- Encloses the 120 V wiring on the outside of a parts washer's tub.
- Datum: midway between two level M4 studs on the tub's wall, 98 mm apart, with 5.5 mm weld collars and 12 mm washers. A sponge seal, 1.6 mm when squeezed, lies against the wall.
- On the wall inside the box: a cable gland's nut, 18 mm hexagon, 25 mm to the rear and 22 mm up; an earth stud 7 mm to the front and 19 mm down.
- The tub's rim overhangs 50 mm up.
- Snap-in parts for panels about 1 mm thick: rocker (cut-out 28.5 x 22, bezel 31 x 25, 26 mm deep) facing the front; lamp (10 mm hole); cord bushing (14 mm, flats 12.6); fuse holder (12.7 mm, flats 11.6, 25 mm deep).
- Wet hands, splashes from all round; must be earthed.
- 4,000 a year.

Splashes decide the form: a drawn shell has no seams, so only its open back and the fitted holes need sealing.

The shell is 80 x 72 mm and 36 mm deep. The depth comes from the rocker in the front side: its 25 mm bezel needs a flat between the 5 mm outer edge radius and the 3 mm radius at the flange. The height lets the fuse holder stand on the floor and end 6 mm below the switch. The lamp faces outwards.

Cord and fuse enter from underneath, where water drips off rather than in, and a 3 mm weep hole lets out condensation. Flats in the cord and fuse holes stop those parts from turning.

The flange is 118 x 88 mm and ends 6 mm below the rim. It is wider at the sides, to seat the washers. Its 6.5 mm holes clear the weld collars.

DC01 of 0.91 mm suits the snap-in parts and can be earthed. The box is drawn twice, pierced from three sides and painted, with the earth point masked. That point is an M4 x 10 stud for the earth wires, welded inside the outer face before painting, 2 mm to the front of the datum and 19 mm down. Without it the box would be earthed only through its painted flange. The stud's tip ends almost 27 mm from the wall, clear of the tub's own earth stud.

CAD program (OpenSCAD, mm):

```openscad
// Switch box. Outer face on z = 0; +x is the front of the cart and +y is up.

$fn = 96;

GA20 = 0.91;
STUD_HOLE = 6.5;
BOX_L = 80;
BOX_H = 72;
BOX_D = 36;
BOX_CORNER = 8;
BOX_EDGE = 5;
BOX_STUD = 49;
BOX_FLANGE = [118, 88];
ROCKER_X = 16;
ROCKER_Z = 9;
ROCKER_CUT = [28.5, 22];
LAMP = [2, 19];
LAMP_HOLE = 10;
BUSH_X = 17;
BUSH_Y = 21;
BUSH_HOLE = 14;
BUSH_FLATS = 12.6;
FUSE_Y = 20;  // underneath
FUSE_HOLE = 12.7;
FUSE_FLATS = 11.6;
WEEP_HOLE = 3;
EARTH = [2, -19];
EARTH_STUD = [4, 10];  // M4 x 10: diameter, length
EARTH_COLLAR = [5.5, 1];  // the stud's weld collar
SIDES = [-1, 1];
eps = 0.01;

function arc(centre, r, from, to, steps = 24) =
    [for (i = [0:steps]) let (a = from + (to - from) * i / steps)
        centre + r * [cos(a), sin(a)]];

// Half section of the pan at a corner, measured out from the corner's axis.
function pan_profile(height, corner, edge, t, rim_radius, inset, top) =
    let (rim = corner - t + rim_radius)
    concat(
        [[0, inset]],
        arc([corner - edge, edge], edge - inset, -90, 0),
        arc([rim, height - rim_radius], rim_radius - t + inset, 180, 90),
        [[rim, top], [0, top]]
    );

// The profile on both sides of the middle, each moved out by half.
module section(profile, half) {
    polygon(concat(
        [for (p = profile) [half + p[0], p[1]]],
        [for (i = [len(profile) - 1:-1:0]) [-half - profile[i][0], profile[i][1]]]
    ));
}

// A solid with the profile all round a rectangle of corner axes at +-x, +-y.
module rounded_body(profile, x, y) {
    for (sx = SIDES, sy = SIDES)
        translate([sx * x, sy * y, 0])
            rotate_extrude()
                polygon(profile);
    rotate([90, 0, 90])
        linear_extrude(height = 2 * x, center = true)
            section(profile, y);
    rotate([90, 0, 0])
        linear_extrude(height = 2 * y, center = true)
            section(profile, x);
}

module rectangle_rounded(size, r) {
    hull()
        for (sx = SIDES, sy = SIDES)
            translate([sx * (size[0] / 2 - r), sy * (size[1] / 2 - r)])
                circle(r);
}

// A drawn pan, floor on z = 0, with a flange.
module drawn(length, width, height, corner, edge, t, flange, rim_radius = 3) {
    x = length / 2 - corner;
    y = width / 2 - corner;
    rounding = corner + (flange[1] - width) / 2;
    difference() {
        union() {
            translate([0, 0, height - t])
                linear_extrude(height = t)
                    rectangle_rounded(flange, rounding);
            rounded_body(pan_profile(height, corner, edge, t, rim_radius, 0, height), x, y);
        }
        rounded_body(pan_profile(height, corner, edge, t, rim_radius, t, height + eps), x, y);
    }
}

// Cuts its 2D child through the underside wall.
module underside_cut(x) {
    translate([x, -BOX_H / 2 - eps, BOX_D - BUSH_X])
        rotate([-90, 0, 0])
            linear_extrude(height = GA20 + 2 * eps)
                children();
}

module keyed_hole(d, flats) {
    intersection() {
        circle(d = d);
        square([d + 1, flats], center = true);
    }
}

// Weld stud for the earth wires, inside the outer face; masked when the box is painted.
module earth_stud() {
    translate([EARTH[0], EARTH[1], GA20 - eps]) {
        cylinder(d = EARTH_COLLAR[0], h = EARTH_COLLAR[1] + eps);
        cylinder(d = EARTH_STUD[0], h = EARTH_STUD[1] + eps);
    }
}

difference() {
    union() {
        drawn(BOX_L, BOX_H, BOX_D, BOX_CORNER, BOX_EDGE, GA20, BOX_FLANGE);
        earth_stud();
    }

    // rocker
    translate([BOX_L / 2 - GA20 - eps, ROCKER_Z - ROCKER_CUT[0] / 2, BOX_D - ROCKER_X - ROCKER_CUT[1] / 2])
        cube([GA20 + 2 * eps, ROCKER_CUT[0], ROCKER_CUT[1]]);

    // lamp
    translate([LAMP[0], LAMP[1], -eps])
        cylinder(d = LAMP_HOLE, h = GA20 + 2 * eps);

    // weep hole, bush and fuse
    underside_cut(0) circle(d = WEEP_HOLE);
    underside_cut(-BUSH_Y) keyed_hole(BUSH_HOLE, BUSH_FLATS);
    underside_cut(FUSE_Y) keyed_hole(FUSE_HOLE, FUSE_FLATS);

    // studs
    for (s = SIDES)
        translate([s * BOX_STUD, 0, BOX_D - GA20 - 1])
            cylinder(d = STUD_HOLE, h = GA20 + 2);
}
```
